A floor-standing bath mixer needs an upright between its floor bracket and its valve body. Heights are from the floor.
- Runs from 17.5 to 677 mm and continues the body's 42.4 mm diameter without a step.
- Receives a spigot 38.2 mm across at each end, 35 mm long below and 25 mm above, soldered in.
- Two water hoses pass through, needing a 30.6 mm opening.
- A floor cover slides on from below. Its O-ring, 41.6 mm inside and 2 mm thick, must not be cut, and finally grips the upright between 21.5 and 24 mm. The cover hides everything below 28 mm.
- 150 N sideways at 891 mm must leave no permanent bend.
- Visible in a wet bathroom; bright chrome look.
- 5,000 a year.

42.4 mm is a stock pipe size, so this is drawn C260 brass tube, sawn to 659.5 mm. A 2 mm wall gives a 38.4 mm bore, which leaves 0.1 mm a side for solder round the spigots.

Just above the lower spigot, 150 N x 838 mm / 2,449 mm³ = 51 MPa, far below the yield of hard-drawn brass. Soft solder keeps that hardness; brazing would anneal the tube exactly where it bends.

A square end would shave the O-ring. The lower end therefore tapers at 15 degrees to 41.4 mm, which is smaller than the ring, and a 3 mm radius blends the taper into the full diameter. Taper and blend end about 2.3 mm up, while the ring settles 4 mm up, on full diameter. The cover hides the taper. Polishing and chrome follow soldering.

The model, in FreeCAD:

```python
"""Column. The cover goes on from below, over a taper that stays hidden under it.
z = 0 is the column's lower end, 17.5 mm above the floor."""

from math import radians, tan

import FreeCAD as App
import Part
from FreeCAD import Vector

SEAM = 678
COLUMN_D, COLUMN_WALL = 42.4, 2  # 1 1/4 inch pipe size
TAPER_D = 41.4
TAPER_ANGLE = 15
TAPER_R = 3
TAPER_L = (COLUMN_D - TAPER_D) / 2 / tan(radians(TAPER_ANGLE))
SLEEVE_FLANGE = 1
FOOT_FLANGE = 1.5
HUB_TOP = 16
COLUMN_Z = HUB_TOP + FOOT_FLANGE
COLUMN_L = SEAM - SLEEVE_FLANGE - COLUMN_Z


def turned(*profile):
    """A round solid about z from a closed row of (diameter, z)."""
    points = [Vector(d / 2, 0, z) for d, z in profile]
    face = Part.Face(Part.makePolygon(points + points[:1]))
    return face.revolve(Vector(0, 0, 0), Vector(0, 0, 1), 360)


bore = COLUMN_D - 2 * COLUMN_WALL
column = turned(
    (bore, 0), (TAPER_D, 0), (COLUMN_D, TAPER_L), (COLUMN_D, COLUMN_L), (bore, COLUMN_L)
)
edges = [e for e in column.Edges if abs(e.CenterOfMass.z - TAPER_L) < 0.001]
result = column.makeFillet(TAPER_R, edges)
Part.show(result)
```
